- Job: the airtight wall of the parallel part of an air-filled hull on a small survey boat.
- Datum: the front end on the keel, y = 0, with y running aft. The hull is 348 mm in outside diameter.
- In front it butts against the bow along a plane that leans 23°, so the joint lies 148 mm farther aft at the crown. A bonded tape bridges it inside.
- Behind, it is bonded over a stern plate, 345 mm across, with a 0.5 mm tape between. The plate's straight rim runs from y = 783 to 815.
- Two valves sit on the port side, 8° above mid-height: a 43.4 mm body at y = 294 and a 29.4 mm body at y = 434.
- Pressure 0.2 to 0.25 bar; salt water, sun and beach sand. Separate wearing layers cover the keel.
- 25 a year.

The skin has to hold air, fold around nothing sharper than its own tube, and weigh little. Polyurethane-coated polyester, 1 mm thick, does this. At 0.25 bar the hoop load is 0.025 × 174 = 4.4 N per mm of width, and half that lengthwise.

A cylinder cut by a plane unrolls flat, so the leaning front joint costs only a curved edge. The whole tube is one panel about 1.09 m wide, cut flat with its valve holes and closed by a single butt seam. I put that seam at the crown, away from the beach, where a tape can lap it from inside.

The panel ends at y = 814. That covers 31 mm of the stern plate's rim and stops where the plate begins to curve in. The valve holes are 44 and 30 mm, 0.6 mm over the bodies; the valves' bonded boots make the seal.

The part in FreeCAD (millimetres):

```python
"""Starboard skin. The parallel tube of the starboard hull, of polyurethane-coated fabric, with its valves on the port side (+x).
Here y = 0 lies under the bow's tip, 832 ahead of the skin's front end on the keel, and z = 0 lies 2.1 under the keel."""

import math
import FreeCAD as App
import Part
from FreeCAD import Vector

AFT = Vector(0, 1, 0)
HULL_R = 174
CLOTH = 1
BOND = 0.05
KEEL_Z = 2 * (CLOTH + BOND)  # the skin stands on two wearing layers
HULL_Z = KEEL_Z + HULL_R
SKIN_TO = 1646
RAKE, SEAM_Z = 23, 322  # the bow's side seams lie in one raked plane, which starts at this height and slopes down aft; the skin's front joint stands square to it
GIRTH_Y = 832
VALVE_RISE = 8  # degrees above the hull's middle
VALVES = {"fill": (1126, 88, 44), "relief": (1266, 62, 30)}  # y, flange, hole

RAKED = App.Placement(Vector(0, 0, SEAM_Z), App.Rotation(Vector(1, 0, 0), -RAKE))
GIRTH = RAKED.inverse().multVec(Vector(0, GIRTH_Y, KEEL_Z)).y  # along the raked plane
BUTT = math.degrees(BOND / HULL_R)


def make_skin():
    middle = Vector(0, 0, HULL_Z)
    inner, outer = HULL_Z + HULL_R - CLOTH, HULL_Z + HULL_R
    profile = Part.Face(Part.makePolygon([
        Vector(0, 0, inner),
        Vector(0, SKIN_TO, inner),
        Vector(0, SKIN_TO, outer),
        Vector(0, 0, outer),
        Vector(0, 0, inner),
    ]))
    profile.rotate(middle, AFT, BUTT)
    tube = profile.revolve(middle, AFT, 360 - 2 * BUTT)

    # everything ahead of the raked front joint
    front = Part.makeBox(2 * SKIN_TO, SKIN_TO, 2 * SKIN_TO, Vector(-SKIN_TO, GIRTH + BOND - SKIN_TO, -SKIN_TO))
    return tube.cut(front.transformed(RAKED.toMatrix()))


def valve_hole(kind, side):
    y, _, hole = VALVES[kind]
    way = Vector(side * math.cos(math.radians(VALVE_RISE)), 0, math.sin(math.radians(VALVE_RISE)))
    return Part.makeCylinder(hole / 2, 20, Vector(0, y, HULL_Z) + way * (HULL_R - 10), way)


side = 1

result = make_skin()
for kind in VALVES:
    result = result.cut(valve_hole(kind, side))

Part.show(result)
```
